Four folding legs carry a drone. The knuckle joins each leg tube to its body bracket: 800 a year. The datum is the pivot; the open leg runs along −z, splayed 35° from upright, with x outward.

- Bracket: a slot 7.2 wide with a fixed Ø4 pivot pin. A stop wall stands at x 5.5 from above the pivot down to z −7.5; below that the slot is open outward to x 17, under a roof whose corners are rounded 1.8 into the slot's sides.
- A sprung Ø3 pin, 17.5 from the pivot and 3° outward of the leg's line, must lock the leg open, and also folded 35.4° inward.
- Tube: 12 outside, 10 inside, starting at z −30 and glued on.
- The foot is 507 from the pivot. It takes 40 N upward, or 30 N sideways from any direction.
- Customers fold the legs daily, in dust.

The sideways load is the worse one. Square to the leg's plane, all 30 N bend the spigot's root, with 30 × 0.477 = 14.3 N m. On a solid Ø9.8 spigot that is 155 MPa, comfortable for 7075, where a hollow one would save little. The spigot is 30 long, with a 0.1 glue gap in the tube, and a Ø15 shoulder meets the tube's end.

Above it is a tongue 7 thick and 11 deep, which sees about the same stress, with a Ø4.03 pivot hole. Its flat outer side rests on the bracket's stop wall when the leg is open, so landings that spread the legs load the pivot and the wall rather than the lock pin.

Two Ø3.2 lock holes lie 17.5 from the pivot, 35.4° apart. The second needs an ear on the outer side, below the stop wall. Its radius is 3.5, which leaves 1.9 of wall round the hole, and its upper root is rounded 1. The root so begins at z −9.2, clear of the rounds of the slot's roof, which reach down to z −8.7 at the tongue's edges. With an ear of 4.5 and a root of 1.8 it would begin at z −7.4 and overlap them by 0.4, which would stop the leg about 2° short, and the lock pin would miss its hole by 0.7.

The round end is turned and the tongue milled from the same bar.

The model, in FreeCAD:

```python
"""Leg knuckle."""

import math
import FreeCAD as App
import Part
from FreeCAD import Vector

BODY_Z = 146
BODY_D = 100
LEG_D = 12
LEG_L = 474
LEG_SPLAY = 35
FOOT_T = 3
SHOULDER_D, SHOULDER_Z, LEG_FROM, SPIGOT_D, SPIGOT_L = 15, 26, 30, 9.8, 30
HINGE_R = 58
HINGE_Z = (LEG_FROM + LEG_L + FOOT_T) * math.cos(math.radians(LEG_SPLAY)) + LEG_D / 2 * math.sin(math.radians(LEG_SPLAY))
LEG_FOLD = LEG_SPLAY + math.degrees(math.atan2(HINGE_R - (BODY_D + LEG_D) / 2, HINGE_Z - BODY_Z))  # until the tube lies on the body's lower rim
HINGE_PIN, TONGUE_T, KNUCKLE_R, KNUCKLE_PLAY = 4, 7, 5.5, 0.03
LOCK_R = 17.5
LOCK_AT = 3
LOCK_BORE = 3.2
LOCK_EAR = 3.5
EAR_ROOT = 1  # small, to stay clear of the rounded roof of the bracket's slot
SLOT_R = 1.8


def near(edges, point):
    return [min(edges, key=lambda e: e.CenterOfMass.distanceToPoint(point))]


DOWN = Vector(0, 0, -1)
LOCK_HOLES = [(LOCK_R * math.sin(math.radians(a)), -LOCK_R * math.cos(math.radians(a))) for a in (LOCK_AT, LOCK_AT + LEG_FOLD)]  # open, folded

r, (x, z), ear = KNUCKLE_R, LOCK_HOLES[1], LOCK_EAR
ear_mid = ear * math.sqrt(0.5)
ear_root = Vector(r, 0, z + ear)
ear_tip = Vector(x + ear, 0, z - 2)
slot_corner = Vector(r, 0, 3 - SHOULDER_Z)

side = Part.Wire([
    Part.makePolygon([Vector(r, 0, -SHOULDER_Z), Vector(-r, 0, -SHOULDER_Z), Vector(-r, 0, 0)]).Edges[0],
    Part.makeLine(Vector(-r, 0, -SHOULDER_Z), Vector(-r, 0, 0)),
    Part.Arc(Vector(-r, 0, 0), Vector(0, 0, r), Vector(r, 0, 0)).toShape(),
    Part.makeLine(Vector(r, 0, 0), ear_root),
    Part.makeLine(ear_root, Vector(x, 0, z + ear)),
    Part.Arc(Vector(x, 0, z + ear), Vector(x + ear_mid, 0, z + ear_mid), Vector(x + ear, 0, z)).toShape(),
    Part.makeLine(Vector(x + ear, 0, z), ear_tip),
    Part.makeLine(ear_tip, slot_corner),
    Part.makeLine(slot_corner, Vector(r, 0, -SHOULDER_Z)),
])
side.translate(Vector(0, -TONGUE_T / 2, 0))
tongue = Part.Face(side).extrude(Vector(0, TONGUE_T, 0))
tongue = tongue.makeFillet(EAR_ROOT, near(tongue.Edges, ear_root))
tongue = tongue.makeFillet(SLOT_R, near(tongue.Edges, slot_corner))
tongue = tongue.makeFillet(3, near(tongue.Edges, ear_tip))

holes = [(0, 0, (HINGE_PIN + KNUCKLE_PLAY) / 2)] + [(hx, hz, LOCK_BORE / 2) for hx, hz in LOCK_HOLES]
for hx, hz, radius in holes:
    tongue = tongue.cut(Part.makeCylinder(radius, TONGUE_T + 2, Vector(hx, -TONGUE_T / 2 - 1, hz), Vector(0, 1, 0)))

shoulder = Part.makeCylinder(SHOULDER_D / 2, LEG_FROM - SHOULDER_Z, Vector(0, 0, -SHOULDER_Z), DOWN)
spigot = Part.makeCylinder(SPIGOT_D / 2, SPIGOT_L, Vector(0, 0, -LEG_FROM), DOWN)
knuckle = tongue.multiFuse([shoulder, spigot]).removeSplitter()
knuckle = knuckle.makeChamfer(0.5, [e for e in knuckle.Edges if e.CenterOfMass.z < -LEG_FROM - SPIGOT_L + 0.01])

result = knuckle
Part.show(result)
```
